A quadcopter's round rotor pods each have an opening for an optional propeller guard. When no guard is fitted, something must fill it. Measure from the rotor's axis, in mm, with height 0 at the pod's lower joint.

- The pod's outside has a radius of 13.9 at height 0 and leans in by 1.5°.
- The opening is 18.8 wide, 9.1 to one side of the middle and 9.7 to the other, and runs from height 0 to 3.8. A cover closes it below.
- The only thing to hold on to is a round screw boss, 4 across, 7.8 out from the axis.
- It goes in by hand from outside, after the pod is closed, and must stay in during flight and knocks.
- The customer removes it with a fingernail and may put it back.
- It should follow the pod's surface, and one shape should serve all four pods.
- 400,000 a year.

The boss is the only hold, so the blank snaps round it. Two prongs, 1.1 mm thick, reach past the boss and end in barbs 3.0 mm apart. Each has to spread by 0.5 mm to pass the 4 mm boss. Over about 6 mm of free length that strains the root by some 2 %, which ABS takes for the few times a guard is fitted. A short rib between the prongs stops on the boss, so the face can't be pushed in too far.

The face is a piece of the pod's own wall: radius 13.9 mm, the same 1.5° lean, 1.1 to 1.2 mm thick and 3.7 mm high. It is 18 mm wide, which leaves 0.7 mm at one end for a nail. The shape is symmetrical, so it fits left and right pods.

It is injection moulded in ABS, and since everything is drawn along the rotor's axis, the tool is a plain open-and-shut one.

The part in CadQuery (millimetres):

```python
"""Guard blank. The rotor's axis stands at x = 46.5, y = 0, and the pod's lower joint (height 0) is at z = 25.3; +x points out through the opening."""

import math
import cadquery as cq

WALL = 1.2
DRAFT = 1.0
RIB_DRAFT = 0.5
GAP = 0.1
BOSS = 4.0
ARM_LENGTH = 46.5
SPLIT_Z = 25.3
BRACE_T = 1.1
POD_R = 13.9
POD_DRAFT = 1.5
BLANK_HALF = 9
BLANK_TOP = 29
BLANK_BARB = 0.5
ARM_SCREWS = [(22.3, 0), (54.3, 0)]


def slope(angle):
    return math.tan(math.radians(angle))


def prism(points, z0, z1, draft=DRAFT):
    """The outline at z0, drawn to z1 and narrowing by the draft."""
    return cq.Workplane("XY", origin=(0, 0, z0)).polyline(points).close().extrude(z1 - z0, taper=draft)


def rect(x0, x1, y0, y1):
    return [(x0, y0), (x1, y0), (x1, y1), (x0, y1)]


def make_guard_blank():
    """Closes the socket of a propeller guard. It pushes in from outside, and its two prongs snap round the pod's screw boss."""
    x, root, inner = ARM_SCREWS[1][0], ARM_LENGTH + POD_R - 1.1, BOSS / 2 + 0.05
    crest = x - math.sqrt(inner ** 2 - (BOSS / 2 - BLANK_BARB) ** 2) - 0.05
    height = BLANK_TOP - SPLIT_Z

    wall = (
        cq.Workplane("XZ", origin=(ARM_LENGTH, 0, SPLIT_Z))
        .polyline([
            (POD_R - WALL, 0),
            (POD_R, 0),
            (POD_R - height * slope(POD_DRAFT), height),
            (POD_R - WALL + height * slope(RIB_DRAFT), height),
        ])
        .close()
        .revolve(360, (0, 0), (0, 1))
        .intersect(prism(rect(ARM_LENGTH, ARM_LENGTH + 20, -BLANK_HALF, BLANK_HALF), SPLIT_Z, BLANK_TOP))
    )

    # The prongs, and the rib that stops on the boss
    outer, tip = inner + BRACE_T, BOSS / 2 - BLANK_BARB
    barb = prism(
        [
            (crest + 0.6 * (outer - tip) / (inner - tip), outer),
            (crest - 1.5, outer),
            (crest - 1.5, inner + GAP),
            (crest - 0.4, tip),
            (crest, tip),
        ],
        SPLIT_Z, BLANK_TOP, RIB_DRAFT,
    )
    prong = prism(rect(crest, root, inner, outer), SPLIT_Z, BLANK_TOP, RIB_DRAFT).union(barb)
    rib = prism(rect(x + inner, root + 0.3, -0.55, 0.55), SPLIT_Z, BLANK_TOP, RIB_DRAFT)
    return wall.union(prong).union(prong.mirror("XZ")).union(rib)


result = make_guard_blank()
```
